- Job: hold the lower ends of two wheel-carrying plates at a fixed distance under a floor-cleaning robot, and carry a conductive rubber flap that trails on the floor and earths the robot.
- Datum: floor under the rear axle; x rearward, y sideways, z up.
- The plates' facing sides are at y = -250 and +250. They are steel and hang from rails whose underside is at z = 280.
- The flap is 120 wide and 4 thick. It lies on a face through x = 50, z = 53 that falls rearward at 38 degrees. Two M5 screws hold it, 30 each side of the middle, through a bare stainless strap 2 thick; strap and screws are its path to the frame.
- Load: each wheel carries 1 kN, 2 kN over bumps, 93 mm outboard of its plate's middle, and so spreads the plates' feet.
- Wet floors with detergent.
- 200 a year.

The wheel load tries to swing each plate about its rail. At 2 kN the tie is pulled with 2,000 x 93 / 227 = 820 N. A flat bar of 35 x 5 mm has 175 mm², so the stress is only about 5 MPa. The section is set by the flap instead: 35 mm gives it a seat, and 5 mm gives each M5 screw one diameter of thread.

The bar is S235, sawn 500 mm long to fit between the plates and welded to both. Stock with rolled edges of 0.5 mm radius leaves no sharp long edge for hands or paint. Lying at the flap's own 38 degrees, it needs no bend and no bracket: the flap is screwed flat on its upper face. Two tapped holes, 60 mm apart, are the only machining. Powder coat after welding keeps the wet off. It also insulates, so both tapped holes are plugged while the tie is coated: the flap earths the robot through its screws, which need bare threads.

The model, in FreeCAD:

```python
"""Axle tie, drawn flat. The origin is the middle of its upper face, at the robot's x = 50, z = 53; x runs along the robot's y, and +y up the 38 degree slope."""

import FreeCAD as App
import Part
from FreeCAD import Vector

RAIL = 40
RAIL_Y = 230
HANGER_Y = RAIL_Y + RAIL / 2
TIE_W = 35
TIE_T = 5
BAR_EDGE_R = 0.5  # the flat bar's rolled edges


def drilled(shape, places, d, depth):
    """Holes of a given depth in the shape, each along -z of its place; here they go right through."""
    return shape.cut([Part.makeCylinder(d / 2, depth, p, Vector(0, 0, -1)) for p in places])


def level(points, z):
    return [Vector(*p, z) for p in points]


TIE_SCREWS = [(-30, 0), (30, 0)]

tie = Part.makeBox(2 * HANGER_Y, TIE_W, TIE_T, Vector(-HANGER_Y, -TIE_W / 2, -TIE_T))
long_edges = [e for e in tie.Edges if abs(e.Length - 2 * HANGER_Y) < 1e-6]
tie = tie.makeFillet(BAR_EDGE_R, long_edges)
tie = drilled(tie, level(TIE_SCREWS, 0), 5, TIE_T)

result = tie
Part.show(result)
```
